A small abrasive belt sharpens the blade of a cloth cutter. This pulley sits on the motor's shaft and drives the belt.

Datum: the face of the mounting plate from which the motor's shaft comes out, measuring along the shaft.
- Shaft: 6 mm, ending at 31 mm. A flat 2.5 mm from its axis runs from 8 to 31 mm.
- Belt: 60 mm wide, running from 3 to 63 mm. It must stay there without flanges, which its edges would grind away.
- The motor turns at 6,000 rpm and gives 0.06 N m. The belt should run at 7 to 8 m/s.
- The pulley must clear the mounting plate.
- Keep it light, since it hangs on the motor's own bearings.

Belt speed sets the diameter. At 24 mm and 6,000 rpm it is 3.14 x 0.024 x 100 = 7.5 m/s, and the motor pulls with 0.06 / 0.012 = 5 N.

With no flanges allowed, a crown has to steer the belt. The middle 28 mm is cylindrical, and each end tapers over 18 mm to 23.2 mm. The pulley is 64 mm long, so it stands 2 mm past the belt on both sides and 1 mm clear of the mounting plate.

It is turned from 6061 aluminium in one clamping with its 6 mm bore, so that crown and bore run true. The lower half overhangs the shaft, and aluminium keeps that mass small. A radial M4 hole 20 mm from the plate takes a set screw onto the flat. The screw ends below the surface, where the belt can't catch it.

CAD program (CadQuery, mm):

```python
"""Sharpener pulley. The mounting plate's face is at z = 210, and the motor's shaft points down from it, toward -z."""

import cadquery as cq

WHEEL_D = 24
ARM_ZS = (210, 214)
WHEEL_ZS = (145, 209)

low, top = WHEEL_ZS
pulley = (
    cq.Workplane("XZ")
    .polyline([
        (6 / 2, low),
        ((WHEEL_D - 0.8) / 2, low),
        (WHEEL_D / 2, low + 18),
        (WHEEL_D / 2, top - 18),
        ((WHEEL_D - 0.8) / 2, top),
        (6 / 2, top),
    ])  # crowned
    .close()
    .revolve(360, (0, 0, 0), (0, 1, 0))
)
screw_hole = cq.Workplane("YZ", origin=(0, 0, ARM_ZS[0] - 20)).circle(4 / 2).extrude(-WHEEL_D)  # M4

result = pulley.cut(screw_hole)
```
